A small nylon propeller needs a core in its hub, so that neither the nut nor the drive pin works on plastic. Distances run aft from the face of a steel collar on the shaft, 10 mm across.

The shaft is 6 mm in diameter. A pin of 2.5 × 10 mm crosses it at 1.5 mm. The propeller nut ends in a 7.8 mm boss that presses at 11.5 mm; tightened to 2 N·m on M5, it clamps with about 2 kN. The hub is only 14 mm across at its ends, and should keep 1 mm of nylon round the core.

Torque is 0.75 N·m, 2.1 at peak. The pin is to drive and never to carry clamp load. The propeller must come off for service, in sea water. We fit 60 a year.

Bought hexagon bar gives the shape almost free. Its flats turn the nylon directly, so glue only has to hold the sleeve in. At 10 mm across flats the corners reach radius 5.8, which leaves just over 1 mm of nylon at the hub's end.

The piece is sawn and faced to 11.5 mm, so it fills the space between collar and nut and takes the whole clamp. The highest pressure is under the nut's boss: 2,000 N on 19 mm² is 105 MPa, and 316 yields above 200. The bore is reamed to 6.05 mm.

A slot open toward the collar drops over the pin. At 2.5 mm, the pin's own size, it would have no side play and might jam, so it is 2.6 mm wide: a second pass of the 2.5 mm ball mill, 0.1 mm to the side, gives the play. The slot is 3.25 mm deep while the pin ends at 2.75, so 0.5 mm stays free and the pin can't be squeezed. At 2.1 N·m each side of the slot bears about 260 N, or 53 MPa. At this number, sawing and a ball-milled slot beat any tooling.

The model, in CadQuery:

```python
"""Propeller sleeve. Glued in the hub: the nut, at 2 N m, clamps it to the collar; the pin only drives it, and its flats turn the nylon. x runs forward along the shaft, and the collar's face is at x = 24"""

import math

import cadquery as cq

PROP_SEAT_D = 6
PROP_HUB = (10, 24)
PIN_X = 22.5
PIN_D = 2.5
SLEEVE_FLATS, SLEEVE_PLAY, PIN_PLAY = 10, 0.05, 0.5  # the propeller's metal core; its slot is too deep to press on the pin
SLOT_PLAY = 0.1  # the slot's side play, so that it drops over the pin and comes off it
NUT_BOSS_X = 12.5


def across(x):
    """The plane across the shaft at x; its axes are y and z."""
    return cq.Workplane("YZ", origin=(x, 0, 0))


def sleeve_outline(play=0.0):
    """The hexagon's corners, the first on +y."""
    r = (SLEEVE_FLATS + play) / 2 / math.cos(math.pi / 6)
    return [(r * math.cos(i * math.pi / 3), r * math.sin(i * math.pi / 3)) for i in range(6)]


# the drive pin's slot
slot = (
    cq.Workplane("XY")
    .box(3 * PIN_D, 2 * SLEEVE_FLATS, PIN_D + SLOT_PLAY)
    .edges("|Y")
    .fillet(PIN_D / 2)  # two passes of a ball mill of the pin's size
    .translate((PIN_X - PIN_PLAY + PIN_D, 0, 0))
)

sleeve = (
    across(NUT_BOSS_X)
    .polyline(sleeve_outline())
    .close()
    .circle((PROP_SEAT_D + SLEEVE_PLAY) / 2)  # right through
    .extrude(PROP_HUB[1] - NUT_BOSS_X)
    .cut(slot)
)

result = sleeve
```
